An air cylinder moves a guided carriage up and down, and this part carries its push and pull across. Datum: the carriage's lower end face (z = 0) and the floor of its guide's groove (x = 0), on its centreline; x points away from the cylinder.

The carriage reaches from x = −1 to 8 and is 30 mm wide, with two M3 threads in its end at x = 4, y = ±7.5. Another plate stands at x = 8, so nothing may pass that plane.

The cylinder's rod runs parallel to the carriage at x = −24. On it nuts clamp a stepped bush: a shank 6 mm across reaching from z = 0 to −5.1, with a 10 mm flange above and a 9 mm washer below. The bush must float 0.4 mm sideways and about 0.1 mm along, so that the rod takes no side load.

At 7 bar the rod pushes down with 55 N and pulls up with 46 N, many times an hour. Indoors; 200 a year.

The bush sets the thickness: its shank is 5.1 mm long, so a 5 mm plate leaves the 0.1 mm of float. The hole is 6.8 mm, 0.4 mm clear all round the 6 mm shank, while flange and washer still overlap its edge.

Pushing down is the worse case, since it peels the plate off the carriage. From rod to screws the lever is 28 mm, so 55 N gives 1.5 N m. Through the countersinks about 16.6 mm of width remains, and the stress is 22 MPa, low for 6061-T6 even over many cycles. Levering about the carriage's far edge, each M3 screw carries about 220 N.

The plate is milled from 6061 and anodised, outline and holes in one clamping. It is 30 mm wide at the carriage and tapers to 20 mm at its free end, where the bending has gone. The M3 heads are countersunk in the underside.

The model, in CadQuery:

```python
"""Rod bracket."""

import cadquery as cq

DOWN = (0, 0, -1)
CLEARANCE = {3: 3.4, 4: 4.5, 5: 5.5, 6: 6.6}
COUNTERSINK = {3: 6.72, 5: 11.2}

ROD_X = 7
PLATE_T, PLATE_W, SCREW_SPAN = 8, 30, 15
SCREW_Y = (-SCREW_SPAN / 2, SCREW_SPAN / 2)
CARRIAGE_X = 31
ROD_BRACKET_T, ROD_BRACKET_NOSE = 5, (7, 10)
ROD_BUSH = (4.1, 6)
ROD_FLOAT = (0.4, 0.1)

ROD_AT = ROD_X - CARRIAGE_X
ROD_BRACKET_CORNERS = [
    (PLATE_T, -PLATE_W / 2),
    (PLATE_T, PLATE_W / 2),
    (0, PLATE_W / 2),
    (ROD_AT - ROD_BRACKET_NOSE[0], ROD_BRACKET_NOSE[1]),
    (ROD_AT - ROD_BRACKET_NOSE[0], -ROD_BRACKET_NOSE[1]),
    (0, -PLATE_W / 2),
]

part = (
    cq.Workplane("XY")
    .polyline(ROD_BRACKET_CORNERS)
    .close()
    .extrude(-ROD_BRACKET_T)
    .edges("|Z")
    .filter(lambda e: abs(e.Center().x) < 0.01)
    .fillet(6)
    .edges("|Z")
    .edges("<X")
    .fillet(3)
)

underside = cq.Plane(origin=(0, 0, -ROD_BRACKET_T), xDir=(1, 0, 0), normal=DOWN)
part = (
    part.copyWorkplane(cq.Workplane(underside))
    .pushPoints([(PLATE_T / 2, y) for y in SCREW_Y])
    .cskHole(CLEARANCE[3], COUNTERSINK[3], 90)
    .copyWorkplane(cq.Workplane(underside))
    .pushPoints([(ROD_AT, 0)])
    .hole(ROD_BUSH[1] + 2 * ROD_FLOAT[0])
)

result = part
```
